On a bench tape mounter, a winder turns under a lift-off acrylic cover. The cover's right wall is notched so that a housing can swing open. This part keeps fingers off the winder there.

Millimetres: x right from the tape's middle, y back from the machine's front, z up from the bench.

- Join the cover's inner faces at x = 205 (only above z = 288 before y = 708) and y = 833, and lift straight up with it. Seated, the cover may lie 0.75 aside.
- Pass the roll holders' ends at x = 148.
- Overlap a fixed guard with its outer face at x = 149: rim z = 143, rising to 267 before y = 623.
- Clear the door stop (y to 628, z 135–161), pin bracket (y to 619, z 268–286) and cover lug (y to 628, z 286–298).
- Below z = 283, stay within x = 177.
- Leave no opening over 6 at its edges.
- Load: own weight. Cleaning: water.
- 60 a year.

The open housing needs the space where the cover's right wall would continue, so the barrier has to step inward around it.

**Form.** An upright wall has its inner face at x = 152, 3 mm outside the guard and 4 mm from the roll holders' ends. The cover's 0.75 mm of play closes neither gap. The wall hangs to z = 135, 8 mm below the guard's rim. At z = 288, 5 mm above the housing's space, it bends outward to meet the cover's right wall. 

**Front edge.** It stands at y = 631, 3 mm behind the door stop and lug. Between z = 164 and 280 a tab runs 9 mm further forward and laps the guard's raised part by 1 mm. The largest opening at its edges, under the lug, is 6 mm high.

**Making.** Clear 5 mm acrylic is laser cut and bent hot over a form to a 6 mm inside radius, which needs no mould. Being the cover's own material, it can be cemented to the right and rear walls, without screws.

CAD program (OpenSCAD, mm):

```openscad
// Winder shield. Shuts the winder off from the notch that the right housing swings into. It lifts with the cover, and frees the core.

$fn = 96;

RIGHT_L = 580;  // right housing: length
SILL = 283;     // right housing: its top
WINDER = [695, 212.5];
LINER_FLANGE = 140;
DOOR_STOP_Z = 148;
DOOR_STOP_L = 48;
DOOR_STOP_H = 26;
ACRYLIC = 5;
COVER_X = [-195, 210];
COVER_Y = [14, 838];
COVER_TAIL = 135;
WINDER_GUARD_X = 149;
GUARD_GAP = 3;
CHEEK_Y = WINDER[0] - LINER_FLANGE / 2 - 2;

face = WINDER_GUARD_X + GUARD_GAP + ACRYLIC;
roof = SILL + 5;
front = RIGHT_L + DOOR_STOP_L + GUARD_GAP;
bend = 6;  // inside radius
eps = 0.01;

// Points on an arc about c, from angle a to angle b.
function arc(c, r, a, b, n = $fn / 4) =
    [for (i = [0 : n]) let (t = a + (b - a) * i / n) c + r * [cos(t), sin(t)]];

// A box between limits.
module block(x, y, z) {
    translate([x[0], y[0], z[0]])
        cube([x[1] - x[0], y[1] - y[0], z[1] - z[0]]);
}

// The bent sheet, seen from the front: x across, z up.
module profile() {
    centre = [face + bend, roof - bend];
    end = COVER_X[1] - ACRYLIC;
    polygon(concat(
        [[face, COVER_TAIL]],
        arc(centre, bend, 180, 90),
        [[end, roof], [end, roof + ACRYLIC]],
        arc(centre, bend + ACRYLIC, 90, 180),
        [[face - ACRYLIC, COVER_TAIL]]
    ));
}

union() {
    translate([0, COVER_Y[1] - ACRYLIC, 0])
        rotate([90, 0, 0])
            linear_extrude(height = COVER_Y[1] - ACRYLIC - front)
                profile();

    // laps the guard's raised part, above the door stop
    block([face - ACRYLIC, face],
          [CHEEK_Y - 1, front + eps],
          [DOOR_STOP_Z + DOOR_STOP_H / 2 + GUARD_GAP, roof - 8]);
}
```
